Design the outer body of a robot arm's joint, which joins a drive cartridge to an arm tube; 600 a year. Heights run along the joint's axis. The cartridge is 76 mm across from 14 to 93 mm, with an 82 mm collar below 14 mm, a 1 mm O-ring above the collar and six radial M4 threads at 24.5 mm, spaced 50° apart; the middle of the wide gap lies 25° from the tube's direction, on the side where the tube's axis passes. The tube (47.6 mm outside, 41.3 mm bore) crosses at height 48 mm, with its axis 17 mm beside the joint's. It begins 48 mm out and is clamped from outside over 42 mm, with an M5 key screw at the middle, on the upper side. A 9 mm connector leaves the cartridge at 57.5 mm, 22.5° from the tube's direction on that same side, and ends in a 32 mm rubber grommet inside the tube. The joint passes up to 229 N m, in rain.

A drum, an offset neck and a stub for the tube would waste most of a milled block. At 600 a year the shell is investment-cast in A356, with stock on bore, mouth and stub for machining.

The drum is 82 mm outside, flush with the collar, and 3 mm thick round the 76 mm bore. That wall just holds the M4 countersinks, 2.2 mm deep. A chamfer at the mouth leads the cartridge in and houses its O-ring.

The neck leaves nearly tangent to the drum and flares where they meet. The stub is 41.1 mm across and 54 mm long: 42 mm under the clamp and 12 mm more for an O-ring groove. Its 32 mm bore takes the grommet, and a 12 mm hole lets the connector through from the drum.

The six M4 holes and the key screw's hole go right through the wall and bypass both O-rings. Dry screws would let rain in there, so all seven are set in sealant, on the thread and under the head.

At the stub's root 229 N m gives 229,000 / 4,300 = 53 MPa, which heat-treated A356 bears.

CAD program (CadQuery, mm):

```python
"""Joint shell."""

from math import cos, radians

import cadquery as cq

CLEAR = {2: 2.4, 2.5: 2.9, 3: 3.4, 4: 4.5, 5: 5.5, 6: 6.6, 8: 9.0}
SUNK_HEAD = 2.24  # times the thread
TUBE_PLAY = 0.2  # of a spigot in drawn tube, whose bore strays by 0.13; the clamp round the tube closes it

TUBE_OFFSET = 17
TUBE_D, TUBE_WALL, NECK, COLLAR_LONG = 47.625, 3.175, 48, 42
SEAL_NOSE = 12
SEAL_BACK = 5
SEAL_GROOVE = (2.7, 1.5)
SPIGOT_LONG, KEY_AT = COLLAR_LONG + SEAL_NOSE, NECK + COLLAR_LONG / 2
DRUM_D, DRUM_BORE, DRUM_END, DRUM_SCREWS = 82, 76, 2.5, range(-10, 241, 50)
WAY_ANGLE = -67.5

# The heights in a joint follow from its gear and its motor's stack
MOUTH, SPLINE_TOP, STACK = 14, 50, 20
FLOOR = SPLINE_TOP + 6.5 + STACK + 17
LONG = FLOOR + DRUM_END
HARNESS_WAY = 12
WAY_Z = SPLINE_TOP + 7.5  # where the harness leaves a drum for its neck

SPIGOT_D, SPIGOT_BORE = TUBE_D - 2 * TUBE_WALL - TUBE_PLAY, 32


def drum_and_neck(d, z0, z1, z, offset, neck_d, neck):
    """A barrel about z, and a neck that leaves it toward -y with one side nearly tangent."""
    barrel = (
        cq.Workplane("XY", origin=(0, 0, z0))
        .circle(d / 2)
        .extrude(z1 - z0)
        .faces(">Z")
        .edges()
        .fillet(1.5)
    )
    flare = min(4.5, offset / 2, (z1 - z0 - neck_d) / 2 - 0.5)
    branch = (
        cq.Workplane("XZ", origin=(offset - flare, 0, z))
        .circle(neck_d / 2 + flare)
        .workplane(offset=neck)
        .center(flare, 0)
        .circle(neck_d / 2)
        .loft(ruled=True)
    )
    return barrel.union(branch)


def spigot_plane(along):
    """A workplane across the spigot, at a distance from its root."""
    return cq.Workplane("XZ", origin=(TUBE_OFFSET, -NECK - along, LONG / 2))


def make_joint_shell():
    shell = drum_and_neck(DRUM_D, MOUTH, LONG, LONG / 2, TUBE_OFFSET, 47, NECK)

    # The stub that a tube slides onto
    stub = spigot_plane(0).circle(SPIGOT_D / 2).extrude(SPIGOT_LONG).faces("<Y").edges().chamfer(1)
    bore = spigot_plane(SPIGOT_LONG).circle(SPIGOT_BORE / 2).extrude(-(SPIGOT_LONG + 6))
    shell = shell.union(stub).cut(bore)

    # For the O-ring near the tip of a spigot
    wide, deep = SEAL_GROOVE
    groove = (
        spigot_plane(SPIGOT_LONG - SEAL_BACK - wide / 2)
        .circle((SPIGOT_D + 1) / 2)
        .circle(SPIGOT_D / 2 - deep)
        .extrude(wide)
    )
    shell = shell.cut(groove)

    lead = 1.4  # leads the cartridge in, and is the O-ring's triangular groove
    mouth = (
        cq.Workplane("XZ")
        .polyline([
            (0, MOUTH),
            (DRUM_BORE / 2 + lead, MOUTH),
            (DRUM_BORE / 2, MOUTH + lead),
            (DRUM_BORE / 2, FLOOR),
            (0, FLOOR),
        ])
        .close()
        .revolve(360, (0, 0, 0), (0, 1, 0))
    )
    shell = shell.cut(mouth)

    way_x = DRUM_BORE / 2 * cos(radians(WAY_ANGLE))
    way = cq.Workplane("XZ", origin=(way_x, -NECK, WAY_Z)).circle(HARNESS_WAY / 2).extrude(-18)
    shell = shell.cut(way)

    # The screws' holes bypass the O-rings, so all seven screws are set in sealant, on the thread and under the head
    r, hole_r, head_r = DRUM_D / 2, CLEAR[4] / 2, SUNK_HEAD * 4 / 2
    screw = (
        cq.Workplane("XZ", origin=(0, 0, MOUTH + 10.5))
        .polyline([
            (r - 5, 0),
            (r - 5, hole_r),
            (r - (head_r - hole_r), hole_r),
            (r + 1, head_r + 1),
            (r + 1, 0),
        ])
        .close()
        .revolve(360, (0, 0, 0), (1, 0, 0))
    )
    for a in DRUM_SCREWS:
        shell = shell.cut(screw.rotate((0, 0, 0), (0, 0, 1), a))

    key = (
        cq.Workplane("XY", origin=(TUBE_OFFSET, -KEY_AT, LONG / 2 + SPIGOT_D / 2))
        .circle(5 / 2)
        .extrude(8, both=True)
    )
    return shell.cut(key)


result = make_joint_shell()
```
